- Cover for an encoder's electronics on a ship's engine. It must come off by hand, without tools, and keep out oil mist and splashes (IP44).
- Datum: shoulder of the encoder's base, z = 0, plus away from it. The shoulder is 103 in diameter.
- Base: male thread M98 × 1.5 up to z = 10. An O-ring 95 × 1.5 lies at its root, in a groove of 95.8 diameter, z = 0 to 2.2.
- Inside: a circuit board of 82 diameter; its wires reach z = 28.
- A label 22 mm wide goes round the outside.
- No load except the hand's grip and engine vibration.
- 200 pieces a year.

Thread, seal bore and outside must be concentric, so the cap is turned from 6061 and then painted. A moulded cap would need a threaded tool for only 200 pieces a year.

The first 2.5 mm of bore is 98.4 mm. Over the 95.8 mm groove that leaves 1.3 mm for the 1.5 mm ring, a squeeze of 13 per cent. This land is wider than the thread and lies ahead of it, so it passes the base's thread freely and the cap's own thread never reaches the ring. The M98 × 1.5 thread follows up to 12 mm, with a run-out to 15 mm.

The inside is 29 mm deep and clears the wires by 1 mm. The end wall is 2.5 mm thick. The outside is 104 mm and stays plain for the label. For grip, a rim 3 mm wide and 2 mm high stands on the end, cut by 60 notches of 2.5 mm.

The part in CadQuery (millimetres):

```python
"""Encoder cap."""

import cadquery as cq

EDGE = 0.5  # lead-in and edge break
CAP_D, CAP_L, CAP_RIM, CAP_RIM_H, CAP_NOTCHES, CAP_NOTCH_W = 104, 33.5, 3, 2, 60, 2.5
CAP_THREAD = 98
CAP_PITCH = 1.5
CAP_END = 2.5

CAP_SEAL_D = CAP_THREAD + 0.4
CAP_FLOOR = CAP_L - CAP_RIM_H - CAP_END
CAP_SEAL_LAND = 2.5
CAP_RELIEF_END = 15
ENCODER_CAP = [
    (CAP_D / 2 - EDGE, 0),
    (CAP_D / 2, EDGE),
    (CAP_D / 2, CAP_L - EDGE),
    (CAP_D / 2 - EDGE, CAP_L),
    (CAP_D / 2 - CAP_RIM, CAP_L),
    (CAP_D / 2 - CAP_RIM, CAP_L - CAP_RIM_H),
    (0, CAP_L - CAP_RIM_H),
    (0, CAP_FLOOR),
    ((CAP_THREAD - CAP_PITCH) / 2, CAP_FLOOR),
    ((CAP_THREAD - CAP_PITCH) / 2, CAP_RELIEF_END),
    (CAP_THREAD / 2, CAP_RELIEF_END),
    (CAP_THREAD / 2, CAP_SEAL_LAND + 0.2),
    (CAP_SEAL_D / 2, CAP_SEAL_LAND),
    (CAP_SEAL_D / 2, EDGE),
    (CAP_SEAL_D / 2 + EDGE, 0),
]

cap = cq.Workplane("XZ").polyline(ENCODER_CAP).close().revolve(360, (0, 0), (0, 1))

# the notched rim is the grip that unscrews the cap
notches = (
    cq.Workplane("XY")
    .workplane(offset=CAP_L)
    .polarArray(CAP_D / 2 - CAP_RIM / 2, 0, 360, CAP_NOTCHES)
    .rect(2 * CAP_RIM, CAP_NOTCH_W)
    .extrude(-CAP_RIM_H)
)

result = cap.cut(notches)
```
